Two of these carry the earthed outer skin of a 25 kV-class cable joint from its central cross out to the cables, so 6,000 are needed a year, from a toolroom that makes solid mould cores only. Measured along the cable from the joint's centre, the cross ends in a stub 83.2 mm inside and 88 mm outside, stepped down to 85.6 mm outside from 61 to 73 mm; a live sleeve 61 mm across runs to 168 mm and needs 11 mm of insulating rubber round it, injected from the centre after assembly. A cable adapter 54.2 mm across as moulded, with a nose of up to 52 mm on its cable, is pushed inward until its earthed section lies from 249.5 to 276.2 mm; the skin must touch that section, leave the adapter's tail beyond it free for a seal, and work under water at -40 to +65 °C.

The skin has to conduct, stretch over the adapter and bond to the injected rubber, so it is carbon-filled EPDM, injection moulded.

The 83.2 mm bore runs on to 191 mm, 23 mm past the live sleeve, and leaves (83.2 − 61) / 2 = 11.1 mm for insulation. The arm then tapers to a neck with a 53.4 mm bore, 0.4 mm a side tighter than the adapter, which earths it by contact. The insulation's room ends at 254 mm, 4.5 mm behind the front of the adapter's earthed section, so the neck's inner edge is screened. The mouth flares to 57.4 mm, which gives the nose 2.7 mm a side to start in.

A core drawn through the neck would stretch it by 83.2 / 53.4 − 1 = 56%. The long core therefore leaves by the wide end, and a short pin forms the neck.

The wide end laps 12 mm over the stub, bonded with conductive gum. A 1.5 mm vent underneath, at 252 mm, releases air where the insulation fills last.

CAD program (CadQuery, mm):

```python
"""Jacket arm. Y runs out along the cable from the joint's centre; the arm's axis lies 6.35 mm to the -X side of it,
half the thickness of a cable lug's spade, as the two cables' spades lie face to face."""

import math

import cadquery as cq

SPADE_T = 12.7
ARM_END, ARM_R, ARM_X = 552.5 / 2, 44, SPADE_T / 2
NECK_R, NECK_L, TAPER_L = 63.5 / 2, 38, 47
NECK_Y = ARM_END - NECK_L
TAPER_Y = NECK_Y - TAPER_L
JOINT_Y, SEAM_Y, SEAM_W, SEAM_DEPTH = 61, 186, 1.2, 0.15
JACKET_T = 2.4
BORE_R = 26.7
LAP_R, LAP_END = ARM_R - JACKET_T / 2, JOINT_Y + 12
INSULATION_END = 254
MOUTH_FLARE, MOUTH_L = 2, 5
VENT_D = 1.5
VENT_IN = 2
END_FILLET, NECK_FILLET = 1, 20


def jacket_arm_form():
    """The outside of a cable arm, from the seam at which it laps over the cross."""
    return (
        cq.Workplane("XY", origin=(-ARM_X, 0, 0))
        .moveTo(0, LAP_END)
        .lineTo(LAP_R, LAP_END)
        .lineTo(LAP_R, JOINT_Y)
        # Half of a fine ring seam at the joint, and a whole one further out
        .lineTo(ARM_R - SEAM_DEPTH, JOINT_Y)
        .lineTo(ARM_R, JOINT_Y + SEAM_W / 2)
        .lineTo(ARM_R, SEAM_Y - SEAM_W / 2)
        .lineTo(ARM_R - SEAM_DEPTH, SEAM_Y)
        .lineTo(ARM_R, SEAM_Y + SEAM_W / 2)
        .lineTo(ARM_R, TAPER_Y)
        .lineTo(NECK_R, NECK_Y)
        .lineTo(NECK_R, ARM_END - END_FILLET)
        .tangentArcPoint((NECK_R - END_FILLET, ARM_END), relative=False)
        .lineTo(0, ARM_END)
        .close()
        .revolve(360, (0, 0, 0), (0, 1, 0))
    )


def arm_room():
    # The insulation's room inside the arm; it runs on into the neck, past the front of the adapter's earthed section
    r, neck = ARM_R - JACKET_T, NECK_R - JACKET_T
    slope = math.atan2(r - neck, TAPER_L)
    setback = NECK_FILLET * math.tan(slope / 2)
    return (
        cq.Workplane("XY", origin=(-ARM_X, 0, 0))
        .moveTo(0, JOINT_Y)
        .lineTo(r, JOINT_Y)
        .lineTo(r, TAPER_Y)
        .lineTo(neck + setback * math.sin(slope), NECK_Y - setback * math.cos(slope))
        .tangentArcPoint((neck, NECK_Y + setback), relative=False)
        .lineTo(neck, INSULATION_END - END_FILLET)
        .tangentArcPoint((neck - END_FILLET, INSULATION_END), relative=False)
        .lineTo(0, INSULATION_END)
        .close()
        .revolve(360, (0, 0, 0), (0, 1, 0))
    )


def vent(past):
    # Pinhole underneath, at the place in the neck that the insulation fills last
    return (
        cq.Workplane("XY", origin=(-ARM_X, INSULATION_END - VENT_IN, 0))
        .circle(VENT_D / 2)
        .extrude(-(NECK_R + past))
    )


def cable_way():
    # An arm's bore, with a bell mouth
    return (
        cq.Workplane("XY", origin=(-ARM_X, 0, 0))
        .moveTo(0, NECK_Y)
        .lineTo(BORE_R, NECK_Y)
        .lineTo(BORE_R, ARM_END - MOUTH_L)
        .lineTo(BORE_R + MOUTH_FLARE, ARM_END)
        .lineTo(0, ARM_END)
        .close()
        .revolve(360, (0, 0, 0), (0, 1, 0))
    )


result = jacket_arm_form().cut(arm_room()).cut(cable_way()).cut(vent(1))
```
